- Turns the pulley of a servo axis and carries the last gear stage's four planets. One per axis, 2,500 a year.
- Datum: the machine-side face of the mounting plate; distances run toward the motor.
- Pulley, in front: 16 mm bore, 27 mm hub, key 5 × 5 × 25. It must not rub on the datum face.
- Lip seal for a 20 mm shaft: 0.5 to 6.5 mm.
- Roller bearing, 20 mm bore: 7 to 21 mm. Ball bearing, 20 mm bore: 46.5 to 54.5 mm.
- Planets: 19 mm across, from 26.5 to 42.5 mm, on a 15 mm radius. Washers stand 0.6 mm out of each end. Their pins are 9 × 23 mm. The ring's tooth tips around them lie on 47.2 mm. Behind the ring, from 43.7 to 46.5 mm, the housing's bore is 46 mm.
- A sun 13 mm across enters from the rear as far as 26 mm. Its carrier runs in a bush of 16 mm outside diameter at the rear end.
- Load: 79 N m, and 2,000 N radially at the key's middle.

Shaft and planet cage are one piece of 42CrMo4, so no joint between them has to pass the 79 N m. Torsion on the 13 mm left under the keyway is about 185 MPa.

The cage is 45 mm across and clears the ring's tips by 1.1 mm, and the housing's bore behind them by 0.5 mm. Four windows, 22 mm wide and 17.7 mm high, let each planet slide in with its washers and 0.5 mm of end play. Four pillars of about 44 mm² remain between them. They also pass on the ball bearing's share of the pulley's load, 2,000 × 28.5 / 36.5 = 1,560 N, so their fatigue life is to be tested.

Each pin carries 79 / (4 × 0.015) = 1,320 N and is held in both end discs. The holes are reamed in one set-up to 8.97 mm, so that they align and grip. They are blind, which stops the pin, and a 3 mm vent lets it be pressed out again, toward the rear, once the bush, the ball bearing and the roller bearing's inner ring are off: the ball bearing stands 0.5 mm behind the cage, in the pins' way, and the inner ring's 29.7 mm rib covers nearly half of each vent.

The shaft is turned, windows and keyway are milled, and the bearing seats are ground to 20.01 mm. The 20 mm diameter ends 1 mm in front of the plate, so the pulley stops clear of it. An M5 thread in the tip can hold the pulley on.

The model, in CadQuery:

```python
"""Output shaft. The shaft and the second stage's caged carrier.

Z runs from the shaft's tip toward the motor; the datum face lies at Z = 28.
Stations (..._X) count from the motor's flange face, which puts the datum face at -108.
"""

from math import radians, tan
import cadquery as cq

EDGE = 0.3  # broken edges and lead-ins
PIN2_FIT = 0.03  # the holes of the output planets' pressed pins are reamed so much under size
SEAT = 0.01  # shafts stand so much over a bearing's bore (k5)
PITCH = {3: 0.5, 4: 0.7, 5: 0.8, 6: 1, 8: 1.25, 12: 1}
BEARINGS = {204: (20, 47, 14), 16004: (20, 42, 8), 6805: (25, 37, 7), 6203: (17, 40, 12), 6201: (12, 32, 10)}  # the first two run open in the gears' grease
KEY_W, KEYWAY_W, KEY_DEPTH = 5, 4.98, 3  # DIN 6885 A, in a P9 keyway
PLATE_T = 8
FACE_X = -100
PLATE_X = FACE_X - PLATE_T
MODULE = 0.5
PLANET_TEETH = 36
SUN2_TEETH = 24
PLANETS2 = 4
ORBIT2 = MODULE * (SUN2_TEETH + PLANET_TEETH) / 2
PLANET2_X = -81.5
PLANET2_W = 16
PIN2_D = 9
PIN2_L = 23
PIN_SUNK = 0.3
VENT_D = 3
VENT_L = 2
THRUST_OUT, WINDOW_W, WINDOW_R, WINDOW_FLOOR = 0.6, 22, 3.2, 3  # the thrust washers stand so far out of their planet
PLANET_PLAY = 0.25
SUN2_X = -82
TIP_X = -136
OUTPUT_D = 16
OUTPUT_KEY_L = 25
HUB_STOP_X = PLATE_X - 1  # the shaft's shoulder keeps a pulley off the plate
OUTPUT_KEY_X = (TIP_X + HUB_STOP_X) / 2
MAIN_BEARING_X = -101
TAIL_BEARING_X = -61.5
CAGE2_X, CAGE2_END_X, CAGE2_D, CAGE2_BORE = -86.5, -62, 45, 14.5
BUSH_D = 16
BUSH_L = 8
TAIL_END_X = TAIL_BEARING_X + BEARINGS[16004][2]
TAIL_SHOULDER_D = 23


def slope(angle):
    return tan(radians(angle))


def contour(front, *points):
    """Points (diameter, station[, chamfer]) of a turned face, as (diameter, distance from the piece's front)."""
    out = []
    for k, (d, x, *chamfered) in enumerate(points):
        if not chamfered:
            out.append((d, x - front))
            continue
        for other in (points[k - 1], points[k + 1]):
            way = cq.Vector((other[0] - d) / 2, other[1] - x).normalized() * chamfered[0]
            out.append((d + 2 * way.x, x + way.y - front))
    return out


def turned(points):
    """A turned piece from the (diameter, z) points of its half section."""
    return cq.Workplane("XZ").polyline([(d / 2, z) for d, z in points]).close().revolve(360, (0, 0), (0, 1))


def drill_depth(size, thread):
    return thread + 2 * PITCH[size]


def tapped_hole(size, thread):
    """A blind tapped hole up from z = 0: the thread, the tap drill beyond it and the drill's point."""
    core, depth = size - PITCH[size], drill_depth(size, thread)
    return turned([(0, 0), (size, 0), (size, thread), (core, thread), (core, depth), (0, depth + core / 2 * slope(20))])


TIP_THREAD = 12
MAIN_BEARING_END_X = MAIN_BEARING_X + BEARINGS[204][2]


def window_height(planet_width):
    return planet_width + 2 * (THRUST_OUT + PLANET_PLAY)


def planet_window(middle, planet_width):
    """The mouth through which a planet goes into its carrier."""
    return (
        cq.Workplane("YZ", origin=(WINDOW_FLOOR, 0, middle))
        .rect(WINDOW_W, window_height(planet_width))
        .extrude(CAGE2_D)
        .edges("|X")
        .fillet(WINDOW_R)
    )


def keyway(diameter, middle, length, width=KEYWAY_W):
    return cq.Workplane("YZ", origin=(diameter / 2 - KEY_DEPTH, 0, middle)).slot2D(length, width, 90).extrude(KEY_W)


def pin_hole(d, length, fit):
    """A planet pin's hole down from z = 0: a lead-in, a floor to stop on, and a vent through which the pin can be pressed out."""
    bore, floor = d - fit, -length - PIN_SUNK
    return turned([
        (0, floor - VENT_L), (VENT_D, floor - VENT_L), (VENT_D, floor), (bore, floor),
        (bore, -EDGE * slope(31)), (d + 2 * EDGE, 0), (d + 2 * EDGE, 1), (0, 1)])


MAIN_SEAT_D, TAIL_SEAT_D = (BEARINGS[number][0] + SEAT for number in (204, 16004))
OUTPUT_SHAFT_OUTSIDE = contour(
    TIP_X, (0, TIP_X), (OUTPUT_D, TIP_X, 0.6), (OUTPUT_D, HUB_STOP_X), (MAIN_SEAT_D, HUB_STOP_X, 0.6), (MAIN_SEAT_D, MAIN_BEARING_END_X), (26, MAIN_BEARING_END_X), (26, CAGE2_X),
    (CAGE2_D, CAGE2_X, EDGE), (CAGE2_D, CAGE2_END_X, EDGE), (TAIL_SHOULDER_D, CAGE2_END_X), (TAIL_SHOULDER_D, TAIL_BEARING_X), (TAIL_SEAT_D, TAIL_BEARING_X),
    (TAIL_SEAT_D, TAIL_END_X, 0.5), (BUSH_D + 1, TAIL_END_X))
OUTPUT_SHAFT_INSIDE = contour(
    TIP_X, (0, SUN2_X - 0.5), (CAGE2_BORE, SUN2_X - 0.5), (CAGE2_BORE, TAIL_END_X - BUSH_L), (BUSH_D, TAIL_END_X - BUSH_L), (BUSH_D, TAIL_END_X, EDGE), (BUSH_D + 1, TAIL_END_X))

# both contours end at the same point of the rear face
shaft = turned(OUTPUT_SHAFT_OUTSIDE[:-1] + OUTPUT_SHAFT_INSIDE[:-1][::-1])

window = planet_window(PLANET2_X + PLANET2_W / 2 - TIP_X, PLANET2_W)
pin = pin_hole(PIN2_D, PIN2_L, PIN2_FIT).translate((ORBIT2, 0, CAGE2_END_X - TIP_X))
for tool in (window, pin):
    for angle in range(0, 360, 360 // PLANETS2):
        shaft = shaft.cut(tool.rotate((0, 0, 0), (0, 0, 1), angle))

shaft = shaft.cut(keyway(OUTPUT_D, OUTPUT_KEY_X - TIP_X, OUTPUT_KEY_L))
shaft = shaft.cut(tapped_hole(5, TIP_THREAD))

result = shaft
```
